Design the arm that carries one motor of a quadcopter. Measure from the frame's centre, x along the arm.

The root is clamped between two flat plates that end at x = 52.5 in lobes 15.5 mm wide. M3 clamping screws pass at (45, 0) and (19.4, 8.1). Two more screws cross the root and stay in place when the arm is pulled outward: a board screw at (21.6, 0), whose 5.7 mm head lies in the arm's layer, and an M3 post screw at (33.6, −11). Neighbouring arms stand at 90 degrees, and two of the four are mirrored.

The motor's axis is at x = 170. It has four M3 screws on a 16 or 19 mm circle, at 45 degrees to the arm, a shaft end that needs an 8 mm hole, and a 35 mm body. It pulls up with 20 N and should lift by 1 mm at most. An arm may weigh 30 g. The shop has no carbon sheet. 4,000 a year.

Stiffness decides this part. In phenolic laminate, the shop's nearest sheet, a 6 mm arm would lift over 5 mm and miss the limit. Reaching it in phenolic takes over 10 mm, and the arm would then weigh about 42 g. That is 12 g too heavy, so no thickness of phenolic will do. The arm is therefore T700 carbon twill laminate, and 6 mm sheet must be bought in before any arm is made. It lifts about 0.8 mm and weighs about 26 g (16.9 cm³ at 1.55 g/cm³), so it keeps both limits.

It is drilled and routed with the fibres along its length. Carbon wears steel cutters fast and its dust is harmful, so the tools are carbide and the dust is drawn off. The shank tapers from 15.5 to 12 mm, as the bending moment falls toward the motor.

Two forks open inward, 6.2 mm wide round the board screw's head and 3.4 mm round the post screw, so the arm slides out past both. The root's edges stop 0.1 mm short of the lines shared with its neighbours. Being flat, the arm turns over to serve the mirrored places.

Radial slots 3.2 mm wide cover both motor circles. The tip runs 24 mm past the axis, beyond the motor's body, and takes the first knock.

The part in build123d (millimetres):

```python
"""Arm. Along x, the way of the fibres, from the frame's centre. Turned over, it is the arm of the other hand."""

from math import cos, radians, sin, sqrt
from build123d import *

ARM_T = 6  # T700 carbon twill laminate, bought in as sheet: phenolic is too soft at any weight allowed
M3_CLEAR = 3.2
LEAD_IN = 0.3
WHEELBASE = 340
ARM_ANGLE = 45
MOTOR_R = WHEELBASE / 2
LOBE_R, LOBE_W, LOBE_CHAMFER = 52.5, 15.5, 3.5
LOBE_HALF = LOBE_W / 2
WAIST_Y, WAIST_RADIUS = 25, 32
SHOULDER_X, SHOULDER_Y = 36, 13.5  # a corner of the root, in the frame's x to the nose and y to the left
OUTER_SCREW_R = 45
INNER_SCREW = (8, 19.5)
NECK_BACK, NECK_HALF = 18, 6
MOTOR_PAD_BACK, MOTOR_PAD_AHEAD, MOTOR_PAD_HALF, MOTOR_PAD_WAIST = 7.5, 8, 12.5, 11
TIP_AHEAD, TIP_HALF = 24, 3.5
MOTOR_CIRCLES = (16, 19)  # the 16 x 16 and 19 x 19 motor patterns: four M3 screws on these circles
SHAFT_RELIEF_D = 8
TIP_WINDOW_AHEAD, TIP_WINDOW_L, TIP_WINDOW_W = 15, 13, 7
BUTT_GAP = 0.2  # between neighbouring roots; the play of the screws lets them be pushed together
PRONG_END = 6.5
STACK_FORK_W = 6.2  # clears the head of a stack screw
POST_FORK_W = 3.4  # clears the middle post's screw
MID_POST = (31.5, 16)
STACK_PITCH = 30.5  # the 30.5 x 30.5 board stack, M3
QUARTERS = ((1, 1), (-1, 1), (-1, -1), (1, -1))


def in_arm(x, y):
    """The front left arm's own along, across of a place in the frame."""
    c, s = cos(radians(ARM_ANGLE)), sin(radians(ARM_ANGLE))
    return x * c + y * s, y * c - x * s


def all_quarters(*places):
    return [(i * x, j * y) for i, j in QUARTERS for x, y in places]


def mirrored_right(corners):
    return [(x, -y, r) for x, y, r in reversed(corners) if y]


def shape(corners):
    """The face inside an outline."""
    with BuildSketch(mode=Mode.PRIVATE) as sketch:
        with BuildLine():
            FilletPolyline([(x, y) for x, y, _ in corners], radius=[r for _, _, r in corners], close=True)
        make_face()
    face = sketch.face()
    return face if face.normal_at().Z > 0 else -face


def symmetric(left):
    """The face whose left half has this outline."""
    return shape(left + mirrored_right(left))


STACK_HOLES = all_quarters((STACK_PITCH / 2, STACK_PITCH / 2))
LOBE_FLANK = LOBE_HALF * sqrt(2)
SHOULDER = (SHOULDER_X, SHOULDER_X - LOBE_FLANK, 4)
WAIST = (WAIST_Y - LOBE_FLANK, WAIST_Y, WAIST_RADIUS)
ARM_BLADE = [
    (MOTOR_R + TIP_AHEAD, TIP_HALF, 3.5),
    (MOTOR_R + MOTOR_PAD_AHEAD, MOTOR_PAD_HALF, 6),
    (MOTOR_R, MOTOR_PAD_WAIST, 12),
    (MOTOR_R - MOTOR_PAD_BACK, MOTOR_PAD_HALF, 5),
    (MOTOR_R - NECK_BACK, NECK_HALF, 16),
    (LOBE_R - LOBE_CHAMFER, LOBE_HALF, 0),
]
STACK_FORK_END = in_arm(*STACK_HOLES[0])[0] + STACK_FORK_W / 2
POST_ALONG, POST_ACROSS = in_arm(*MID_POST)
POST_FORK_IN, POST_FORK_OUT = POST_ACROSS + POST_FORK_W / 2, POST_ACROSS - POST_FORK_W / 2
BUTT = BUTT_GAP / 2
ARM_ROOT = [
    (*in_arm(*WAIST[:2]), WAIST_RADIUS),
    (*in_arm(BUTT, WAIST_Y), 0.4),
    (*in_arm(BUTT, PRONG_END), 0.8),
    (*in_arm(PRONG_END - STACK_FORK_W / sqrt(2), PRONG_END), 2),
    (STACK_FORK_END, STACK_FORK_W / 2, 3),
    (STACK_FORK_END, -STACK_FORK_W / 2, 3),
    (*in_arm(PRONG_END, PRONG_END - STACK_FORK_W / sqrt(2)), 2),
    (*in_arm(PRONG_END, BUTT), 0.8),
    (*in_arm(BUTT - POST_FORK_IN * sqrt(2), BUTT), 2),
    (POST_ALONG + POST_FORK_W / 2, POST_FORK_IN, 1.6),
    (POST_ALONG + POST_FORK_W / 2, POST_FORK_OUT, 1.6),
    (*in_arm(SHOULDER_Y - POST_FORK_OUT * sqrt(2), SHOULDER_Y), 0.6),
    (*in_arm(SHOULDER_X, SHOULDER_Y), 1.5),
    (*in_arm(*SHOULDER[:2]), SHOULDER[2]),
]
TIP_WINDOW_X = MOTOR_R + TIP_WINDOW_AHEAD
TIP_WINDOW = [(TIP_WINDOW_X + TIP_WINDOW_L / 2, 0, 1.3), (TIP_WINDOW_X, TIP_WINDOW_W / 2, 1.5), (TIP_WINDOW_X - TIP_WINDOW_L / 2, 0, 1.3)]

small, large = MOTOR_CIRCLES
with BuildPart() as arm:
    with BuildSketch():
        add(shape(ARM_BLADE + ARM_ROOT + mirrored_right(ARM_BLADE)))
        add(symmetric(TIP_WINDOW), mode=Mode.SUBTRACT)
        with Locations((MOTOR_R, 0)):
            Circle(SHAFT_RELIEF_D / 2, mode=Mode.SUBTRACT)
            with PolarLocations((small + large) / 4, 4, start_angle=45):
                SlotCenterToCenter((large - small) / 2, M3_CLEAR, mode=Mode.SUBTRACT)
    extrude(amount=ARM_T)
    with Locations(Plane.XY.offset(ARM_T)), Locations((OUTER_SCREW_R, 0), in_arm(*INNER_SCREW)):
        CounterSinkHole(M3_CLEAR / 2, M3_CLEAR / 2 + LEAD_IN, counter_sink_angle=90)

result = arm.part
```
